- Lower rear skin of a driverless vehicle, between two corner skins.
- Datum: floor level, mid-width, at the outer face.
- The corners end at x = ±490. Posts behind take M6 screws at x = ±474, height 95.
- Bumper below, top at 60 mm. The panel above has a flat underside at height 250 that reaches 86.9 mm behind the face.
- A laser scanner at the vehicle's corner at +x looks along this face at height 215. Keep a channel free from 190 to 250 high and 85 mm deep, closed behind against dust.
- Charging socket at x = 0, height 122: 50 mm body, 76 mm square flange, M4 screws 30 mm either side of centre both ways.
- Shoes and trolleys will hit it.
- One per vehicle, 60 a year.

The scanner's channel decides the section. Rather than add a separate trough, I bend the channel's floor and back from the same sheet as the face. From the top, the section has a 60 mm back, an 85 mm floor, the 129 mm face and a 20 mm lip at the bottom. That takes three bends in 1.9 mm DC01, all at 2 mm inside radius.

The back's upper edge ends at height 250, where it meets the underside of the panel above and is stitch-welded to it. Together they make a stiff channel.

The bottom lip stiffens the edge that shoes hit and stays 1 mm above the bumper. The skirt is 970 mm long and leaves 5 mm to each corner. These gaps also cut through the channel's back and floor, and the panel above ends level with the skirt, so bare gaps would let dust in through a 5 mm slit at each end. I therefore ask the corners' designer for a rubber strip on each corner, 25 mm wide, 2 mm thick and about 230 mm long. It runs round the outside of the channel: under the floor, up behind the back and over the ceiling. 10 mm of its width is glued to the corner, 5 mm bridges the gap and 10 mm laps behind the skirt and the panel above. The skirt goes on after the corners, so its back presses against the strip. The weld's last stitches stay 15 mm from the ends, so that the strip lies flat.

The socket needs a 51 mm hole and four of 4.5 mm. The two post screws pass 7 mm holes, which forgive the welded frame. Laser and press brake do all of this without tooling, and powder coating follows the weld.

The part in OpenSCAD (millimetres):

```openscad
// Rear skirt.

$fn = 96;

SKIN = 1.9;
BEND = 2;
CLEAR_4 = 4.5;
CLEAR_6 = 6.6;
BODY_X = 940;
SKIRT_Z = 61;
SKIRT_LIP = 20;
GROOVE_Z0 = 190;
GROOVE_Z1 = 250;
GROOVE_DEPTH = 85;
CORNER_LEG = 450;
LONG_GAP = 5;  // round the channel, a rubber strip on each corner bridges it
SEAM_X = BODY_X - CORNER_LEG;
SEAM_SCREW = 16;
SEAM_Z = 95;
INLET_BODY = 50;
INLET_SCREWS = 30;
CHARGER_Z = 122;
eps = 0.01;

function both(half, middle = 0) = [middle - half, middle + half];

// Every point that the given coordinates make.
function grid(xs, ys) = [for (x = xs, y = ys) [x, y]];

function arc(centre, r, from, to, steps = $fn / 4) =
    [for (i = [0 : steps])
        let (a = from + (to - from) * i / steps)
        centre + r * [cos(a), sin(a)]];

// The section of the bent sheet, y to the right and z up.
module folded() {
    outer = BEND + SKIN;
    back = [GROOVE_DEPTH - BEND, GROOVE_Z0 + BEND];
    edge = [outer, GROOVE_Z0 - outer];
    lip = [outer, SKIRT_Z + outer];

    polygon(concat(
        [[GROOVE_DEPTH, GROOVE_Z1]],
        arc(back, BEND, 0, -90),
        arc(edge, outer, 90, 180),
        arc(lip, outer, 180, 270),
        [[SKIRT_LIP, SKIRT_Z], [SKIRT_LIP, SKIRT_Z + SKIN]],
        arc(lip, BEND, 270, 180),
        arc(edge, BEND, 180, 90),
        arc(back, outer, -90, 0),
        [[GROOVE_DEPTH + SKIN, GROOVE_Z1]]
    ));
}

// Holes through the upright face, at points given as [x, z].
module pierce(points, d) {
    for (p = points)
        translate([p[0], -eps, p[1]])
            rotate([-90, 0, 0])
                cylinder(d = d, h = SKIN + 2 * eps);
}

// The lower panel between two corners, with the groove's floor and back.
module skirt(seam, gap) {
    difference() {
        rotate([90, 0, 90])
            linear_extrude(height = 2 * (seam - gap), center = true)
                folded();
        pierce(grid(both(seam - SEAM_SCREW), [SEAM_Z]), CLEAR_6 + 0.4);
    }
}

difference() {
    skirt(SEAM_X, LONG_GAP);
    pierce([[0, CHARGER_Z]], INLET_BODY + 1);
    pierce(grid(both(INLET_SCREWS), both(INLET_SCREWS, CHARGER_Z)), CLEAR_4);
}
```
